Vacuum lines in a wafer grinder bring back used grinding water, which is caught in an upright stainless vessel, 152.4 mm in outside diameter with a 3 mm wall and 200 mm high. The part wanted closes the vessel's lower end and holds it down on a 6.35 mm steel floor tray, which is flat for 128 mm to the nearest side of the vessel's axis and can be drilled and tapped; at the vessel's top a 198 mm flange overhangs, and tools can come only from above. Inside, the pressure is 80 kPa below atmosphere and water with abrasive dust stands up to 45 mm deep; one is needed per machine, 30 a year.

Closing the vessel and holding it down can be done by one flat plate, welded round the shell. It is 304 like the vessel, so the weld joins like metals and the standing water does not rust it; it is passivated after welding.

The vacuum loads the plate over the shell's 146.4 mm bore. Taken as freely supported, 4.76 mm gives 1.24 x 0.08 x 73.2² / 4.76² = 23 MPa, far below the yield of about 200 MPa.

The flange above decides where the screws go. Four 6.6 mm holes at ±75 mm lie 106 mm from the axis. An M6 head then begins at 101 mm, while the flange ends at 99 mm, so a long key comes straight down past it. A round plate would need a larger diameter to reach those points; a 175 mm square has them in its corners and stays on the flat of the tray. Laser cutting makes outline and holes in one go.

The part in build123d (millimetres):

```python
"""Separator base."""

from build123d import *

BACK = 4.76
CLEAR = {3: 3.4, 4: 4.5, 5: 5.5, 6: 6.6, 8: 9, 10: 11, 12: 13.5, 16: 17.5}


def grid(us, vs):
    return [(u, v) for u in us for v in vs]


def corners(u, v):
    return grid((-u, u), (-v, v))


SEPARATOR_SCREWS = corners(75, 75)
CUT = Mode.SUBTRACT
ORIGIN = ((0, 0),)


def pad(w, h, z0, z1, at=ORIGIN, r=0.0, plane=Plane.XY, mode=Mode.ADD):
    with BuildSketch(plane.offset(z0)) as outline:
        with Locations(*at):
            RectangleRounded(w, h, r) if r else Rectangle(w, h)
    extrude(outline.sketch, z1 - z0, dir=plane.z_dir, mode=mode)


def boss(d, z0, z1, at=ORIGIN, plane=Plane.XY, mode=Mode.ADD):
    with BuildSketch(plane.offset(z0)) as outline:
        with Locations(*at):
            Circle(d / 2)
    extrude(outline.sketch, z1 - z0, dir=plane.z_dir, mode=mode)


def holes(d, z0, z1, at=ORIGIN, plane=Plane.XY):
    boss(d, z0, z1, at, plane, CUT)


with BuildPart() as base:
    pad(175, 175, 0, BACK, r=10)
    holes(CLEAR[6], 0, BACK, SEPARATOR_SCREWS)

result = base.part
```
